Trays in a delivery robot's cabinet slide toward its door between two upright walls. This is the rear one.

Datum: middle of the wall at floor level, x toward the door.

- Room: x = -173 to 170, 890 mm high; 16 mm from the metal liner behind to the tray's side.
- Trays: four, 346 mm from back to front and 100 mm deep. Each hangs by a 3 mm rim that reaches 9 mm past its side. An ear on the rim, 20 mm long, reaches 4 mm further; its door-side end is at x = -60 with the tray home.
- Users want to reset the spacing in 110 mm steps, with the lowest rim at 121 mm.
- A tray must stop when drawn 220 mm, and come out when lifted.
- M5 screws into the frame at x = ±155, heights 71, 281, 486, 641 and 841 mm.

A drawn 15 kg tray puts about 105 N on the mouth. Wiped with disinfectant. 60 a year.

A wall this large with shallow detail suits routing from 15 mm ABS plate. It needs no mould, and rims slide on it quietly.

Seven grooves, 110 mm apart, run the full 340 mm width. They're 8 mm deep, so the rim rests on nearly all of that, and 6.5 mm high. A tray drawn 220 mm keeps 123 mm in the groove and droops atan(3.5/123) = 1.6°.

The ear runs in a track 4 mm deeper, which leaves 3 mm of wall. The track ends at x = 160 in a square step 2.5 mm high: the ear meets it after 220 mm. The groove's 3.5 mm of play lets the tray be lifted over. A ramp outside the step guides the ear back in, and a small relief keeps the cutter's radius out of the stopping corner.

Between the grooves, recesses 10 mm deep save weight and sink the screw heads clear of the trays.

The part in CadQuery (millimetres):

```python
"""Rear runner wall. The finished part is mirrored, so its door side is toward -x."""

import cadquery as cq

SILL_Z = 480
POST_X = 155
FLOOR_Z = SILL_Z - 1
EAR_W = 4
RUNNER_T = 15
RUNNER_W = 340
RUNNER_TOP = 1365
GROOVE_H, GROOVE_DEEP, GROOVE_PITCH = 6.5, 8, 110
GROOVES = [600 + GROOVE_PITCH * k for k in range(7)]
CATCH_L, CATCH_H = 10, 2.5  # the ear meets this step at the groove's mouth, and is lifted over it
RECESS, RECESS_DEEP = (326, 70, 9), 10  # they lighten the wall between the grooves, and take its screws
PANEL_Z = (550, 965, 1320)
RUNNER_Z = (760, 1120)
DETENT_X = -104

RUNNER_HOLES = [(x, z) for x in (-POST_X, POST_X) for z in PANEL_Z + RUNNER_Z]
RECESSES = [(0, z - GROOVE_PITCH / 2 + 7) for z in (*GROOVES, GROOVES[-1] + GROOVE_PITCH)]
CATCH_X, TRACK_R = RUNNER_W / 2 - CATCH_L, 1.5


def grooved_wall():
    """Lies on its back, here still with x toward the door; y is the height above the ground under the robot, and the cabinet's floor is at y = 479."""
    width, height, radius = RECESS
    recesses = (
        cq.Workplane("XY", origin=(0, 0, RUNNER_T))
        .pushPoints(RECESSES)
        .rect(width, height)
        .extrude(-RECESS_DEEP)
        .edges("|Z")
        .fillet(radius)
    )
    wall = (
        cq.Workplane("XY", origin=(0, 0, RUNNER_T))
        .moveTo(0, (FLOOR_Z + RUNNER_TOP) / 2)
        .rect(RUNNER_W, RUNNER_TOP - FLOOR_Z)
        .extrude(-RUNNER_T)
        .cut(recesses)
        # grooves for the rims
        .pushPoints([(0, z + GROOVE_H / 2) for z in GROOVES])
        .rect(RUNNER_W, GROOVE_H)
        .cutBlind(-GROOVE_DEEP)
    )
    # deeper tracks for the ears, each with a square catch, its relief and a ramp from outside
    end = DETENT_X - CATCH_X
    track = (
        cq.Workplane("XY", origin=(0, 0, RUNNER_T))
        .moveTo(end + TRACK_R, 0)
        .lineTo(-2 * TRACK_R, 0)
        .threePointArc((-TRACK_R, -TRACK_R), (0, 0))
        .lineTo(0, CATCH_H)
        .lineTo(CATCH_L / 2, CATCH_H)
        .lineTo(CATCH_L, 0)
        .lineTo(CATCH_L, GROOVE_H)
        .lineTo(end + TRACK_R, GROOVE_H)
        .threePointArc(
            (end + TRACK_R * (1 - 0.5**0.5), GROOVE_H - TRACK_R * (1 - 0.5**0.5)),
            (end, GROOVE_H - TRACK_R),
        )
        .lineTo(end, TRACK_R)
        .threePointArc(
            (end + TRACK_R * (1 - 0.5**0.5), TRACK_R * (1 - 0.5**0.5)),
            (end + TRACK_R, 0),
        )
        .close()
        .extrude(-GROOVE_DEEP - EAR_W)
    )
    for z in GROOVES:
        wall = wall.cut(track.translate((CATCH_X, z, 0)))
    return wall.pushPoints(RUNNER_HOLES).circle(6.5 / 2).cutThruAll()


result = grooved_wall().mirror("YZ")
```
